A camera crane's dolly has a low floor hung between the sides of a higher deck frame. We need the upright that joins the two, one in the middle of each side.

Heights are from the ground, distances from the dolly's centre. The floor beam is 80 mm square with its underside at 190 mm, and its end butts on the upright at 380 mm out. The deck beam is 80 mm wide, spans 380 to 460 mm out, and has its underside at 512 mm. A lug for a levelling leg is welded on the outer side at about 300 mm high.

When the crane is about to tip, take 4 kN of pull through one upright together with 420 N m of bending from the floor beam. The frame is welded aluminium and works indoors and on dry locations. Eighty a year.

The upright has to weld to 80 mm beams at both ends and resist bending from the floor, so a square box the same width as the beams is the natural section. I take 80 × 80 × 4 mm in 6061-T6, which welds to the rest of the frame.

Sawn square to 322 mm, it runs from the floor beam's underside at 190 mm to the deck beam at 512 mm. The floor beam then meets a flat wall and the deck beam sits on the full end.

The pull gives 4,000 / 1,188 = 3.4 MPa. Bending adds 420,000 / 28,300 = 15 MPa. Both are low enough for metal softened by welding.

The lower end stays open, so the tube breathes during welding and needs no vent hole. There is no other machining. It is powder-coated with the finished frame.

CAD program (FreeCAD, mm):

```python
"""Drop post, drawn lying down: X runs up the post, and x = 0 is its lower end, 190 above the ground."""

import FreeCAD as App
import Part
from FreeCAD import Vector

BEAM_W = 80
BEAM_Z = 512
BOX_WALL = 4
BOX_R = 6
FLOOR_Z = 190  # underside of the dropped centre


def rounded_bar(length, width, height, radius):
    bar = Part.makeBox(length, width, height, Vector(0, -width / 2, -height / 2))
    long_edges = [e for e in bar.Edges if e.BoundBox.XLength > length / 2]
    return bar.makeFillet(radius, long_edges)


def box_section(length, width, height, wall=BOX_WALL, radius=BOX_R):
    outer = rounded_bar(length, width, height, radius)
    inner = rounded_bar(length, width - 2 * wall, height - 2 * wall, radius - wall)
    return outer.cut(inner)


length = BEAM_Z - FLOOR_Z
height = BEAM_W

result = box_section(length, BEAM_W, height)
Part.show(result)
```
